- This arm carries one driven wheel's gearmotor on a 110 kg indoor robot and lets the wheel follow the floor. Two are needed a year, one for each side.
- Datum: the middle of the pivot, 107 mm above the floor.
- Pivot: a fixed 20 mm shaft, with 60 mm between side plate and end washer. Bought flanged bushes run on it: 24 mm outside, 20 long, flange 2 thick.
- Gearmotor: flat foot 18 mm above the datum, centred 280 mm ahead. It has four M8 threads at 14 mm either side and 30 mm fore and aft, and two 6 mm dowel holes on the centre line, 60 mm apart.
- Spring: 40 mm outside, 160 mm ahead, its foot 15 mm above the datum, pressing with 255 N. A 10 mm bolt hangs through it and carries a 20 mm stop washer below the arm.
- Motion: 4 degrees up, where a 20 mm post inside the spring lands on the arm, and 3.7 degrees down, where the arm meets the stop washer.
- Wheel load: 250 N upward, 92 mm outboard, with 220 N fore or aft at the floor.

Pivot, spring and gearmotor lie in one line, so the arm is a straight bar with an eye at its end, milled from 6061 flat bar and anodised. The bar is 55 x 18 mm, and its top is the gearmotor's seat. The eye grows to 36 mm high round the 24 mm bore.

The 55 mm width fills the shaft between the bush flanges, with 1 mm of play. It sets the bushes' middles 39 mm apart, so the outboard wheel's upward load alone puts 250 x 92 / 39 = 590 N on each.

The spring sits in a 41 mm seat, 3 mm deep, which keeps its foot from walking. A 14 mm hole there lets the stop bolt tilt. This is the weakest section: (250 x 0.120 + 220 x 0.116) N m over 41 x 15² / 6 mm³ is 36 MPa in bending.

The front dowel hole takes a round pin. The rear one, 3.98 mm, takes the shank of a diamond pin, which forgives errors in the 60 mm spacing.

CAD program (build123d, mm):

```python
"""Swing arm. Its origin is in the middle of its pivot, and it reaches toward -Y."""

import math
from types import SimpleNamespace
from build123d import *

X = Vector(1, 0, 0)
Z = Vector(0, 0, 1)
UP = (Align.CENTER, Align.CENTER, Align.MIN)
DOWN = (Align.CENTER, Align.CENTER, Align.MAX)
SIDES = (-1, 1)


def ring(pcd, count, z=0.0, start=0.0):
    """Points evenly spaced on a bolt circle about Z."""
    angles = [math.radians(start + 360 * k / count) for k in range(count)]
    return [(pcd / 2 * math.cos(a), pcd / 2 * math.sin(a), z) for a in angles]


def grid(xs, ys, zs):
    """Every point with one of these x, y and z."""
    return [(x, y, z) for x in xs for y in ys for z in zs]


def both(value):
    return (-value, value)


CLEAR = {2.5: 2.9, 3: 3.4, 4: 4.5, 5: 5.5, 6: 6.6, 8: 9.0}
DRILL_POINT = 0.3  # height of a 118 degree point, in diameters
GRIP = 0.008  # interference of a bearing's tight ring (k5, N7)
BOND = 0.02  # play of a seat whose ring is bonded in
DOWEL_FIT = 0.02  # dowel holes: under size where the pin stays, over size where it parts
LEAD_IN = 0.5
SWING = SimpleNamespace(w=55, t=18, l=280, nose=42, play=0.5)  # l: from the axle back to the pivot
BUSH = SimpleNamespace(d=24, l=20, flange=28, flange_t=2)  # ISO 2795
GEARMOTOR_SCREWS, GEARMOTOR_DOWELS = grid(both(14), both(30), [0]), grid([0], both(30), [0])  # in its foot, from under the axle
DIAMOND = SimpleNamespace(h=5, land=1, across=5, shank=4, shank_l=6)  # the rear one of these dowels is a diamond pin
SPRING = SimpleNamespace(wire=4, d=40, coils=11, free=160, fitted=110, y=120, sink=3)  # 5.1 N/mm, 255 N as fitted
STOP_BOLT = SimpleNamespace(d=10, l=40, thread=13, head=(16, 7), washer=(20, 10.5, 2), hole=14)  # ISO 7379


def joint_size(**sizes):
    """Sizes of another unit of the robot. The swing arm uses only its dowel: diameter, length, and how deep it is pressed in."""
    j = SimpleNamespace(**sizes)
    j.nose_z = -4
    j.roller_z = j.nose_z - j.retainer_t
    j.case_z = j.roller_z + 2
    j.clamp_z = j.roller_z - j.roller[2]
    j.seat_z = j.clamp_z - j.clamp_t
    j.spline_z = j.seat_z - j.cup_l
    j.motor_z = j.spline_z - j.spline_t
    j.front_z = j.motor_z - j.front_wall
    j.stator_z = j.front_z - j.ball[2] - 1
    j.shield_z = j.stator_z - j.stator[2] - j.stator_gap
    j.rear_z = j.shield_z + 2
    j.brake_z = j.rear_z - j.ball[2] - j.lip
    j.standoff_z = j.brake_z - (j.brake[1] if j.board_on_brake else 0)
    j.board_z = j.standoff_z - j.standoff
    j.tail_z = j.board_z + 3
    j.rotor_z = j.stator_z - (j.stator[2] - j.rotor_l) / 2
    j.wave_z = j.spline_z + j.wave_hub
    j.rear_seat = j.ball[1] + (-GRIP if j.located else BOND)
    j.cup_pins = ring(j.cup_pcd, 3, j.seat_z - j.boss[1]) if j.pinned else []
    j.spline_pins = ring(j.stack_pcd, 3, j.spline_z) if j.pinned else []
    return j


LARGE = joint_size(
    name="Large", ratio=160, hub=70, face_pcd=50, face_m=6, face_thread=11, recess=(31.5, 5), dowel=(6, 12, 7),
    flange=116, body=92, mount_pcd=104, mount_m=5, mount_l=30, retainer_l=12, retainer_sink=5.4, retainer_t=10, seal=(78, 5), roller=(60, 90, 13), race=73, shoulder=82,
    clamp_t=4, cup=63, cup_l=24, boss=(40, 6, 20), cup_pcd=30, cup_m=6, cup_screw=20,
    spline=85, spline_t=10, pilot=(67, 3), stack_pcd=75, stack_m=4, stack_l=75, wave_hub=5, wave_bore=11, wave_m=4, lock_washer=(14.2, 1),
    ball_name="6001", ball=(12, 28, 8), ball_ring=17.1, lip_d=23, lip=3, front_wall=4, stator_gap=5, stator=(60, 34, 28), rotor_bore=16, rotor_l=18,
    tail_d=11, flat=1.0, brake=(56, 16), brake_pcd=46, brake_m=3, brake_l=25, brake_flat=20, standoff=8, board_on_brake=True, pinned=True, located=True,
    lead_r=24.5, sleeve=(7, 5.5), wire=2.2, magnet_name="Encoder magnet", magnet=(6, 2.5))


def mouths(points, out):
    return Locations(*[Location(Plane(p, z_dir=out)) for p in points])


def drilled(points, out, d, depth):
    """Plain holes or round pockets that open toward out."""
    with mouths(points, out):
        Cylinder(d / 2, depth, align=DOWN, mode=Mode.SUBTRACT)


def pointed(points, out, d, depth):
    """Blind holes that end in the drill's point."""
    drilled(points, out, d, depth)
    with mouths([Vector(p) - out * depth for p in points], -out):
        Cone(d / 2, 0, DRILL_POINT * d, align=UP, mode=Mode.SUBTRACT)


def reamed(points, out, d, depth):
    pointed(points, out, round(d - 0.2, 1), depth + 1)
    drilled(points, out, d, depth)


def recessed(point, out, d, depth):
    """A pilot bore with its lead-in."""
    drilled([point], out, d, depth)
    with mouths([point], out):
        Cone(d / 2 - LEAD_IN, d / 2 + LEAD_IN, 2 * LEAD_IN, align=DOWN, mode=Mode.SUBTRACT)


def outline(plane, *corners):
    """A closed sketch through corners (u, v) or (u, v, radius)."""
    with BuildSketch(plane) as sketch:
        Polygon(*[c[:2] for c in corners], align=None)
        for u, v, *radius in corners:
            if radius:
                fillet(sketch.vertices().sort_by_distance((u, v, 0))[0], radius[0])
    return sketch.sketch


def on_swing_arm(points):
    """Places in a gearmotor's foot, from the swing arm's pivot."""
    return [(x, y - SWING.l, SWING.t) for x, y, _ in points]


s, nose, spring = SWING, -SWING.l - SWING.nose, (0, SPRING.y - SWING.l, SWING.t)
with BuildPart() as arm:
    extrude(outline(Plane.YZ, (nose, 0, 3), (-40, 0, 20), (-12, -s.t, 12), (s.t, -s.t, 16), (s.t, s.t, 16), (nose, s.t, 3)), s.w / 2, both=True)
    for side in SIDES:
        recessed((side * s.w / 2, 0, 0), X * side, BUSH.d, s.w)
    drilled([spring], Z, SPRING.d + 1, SPRING.sink)
    drilled([spring], Z, STOP_BOLT.hole, s.t)
    drilled(on_swing_arm(GEARMOTOR_SCREWS), Z, CLEAR[8], s.t)
    front_pin, rear_pin = on_swing_arm(GEARMOTOR_DOWELS)
    reamed([front_pin], Z, LARGE.dowel[0] - DOWEL_FIT, LARGE.dowel[2])
    reamed([rear_pin], Z, DIAMOND.shank - DOWEL_FIT, DIAMOND.shank_l + 1)

result = arm.part
```
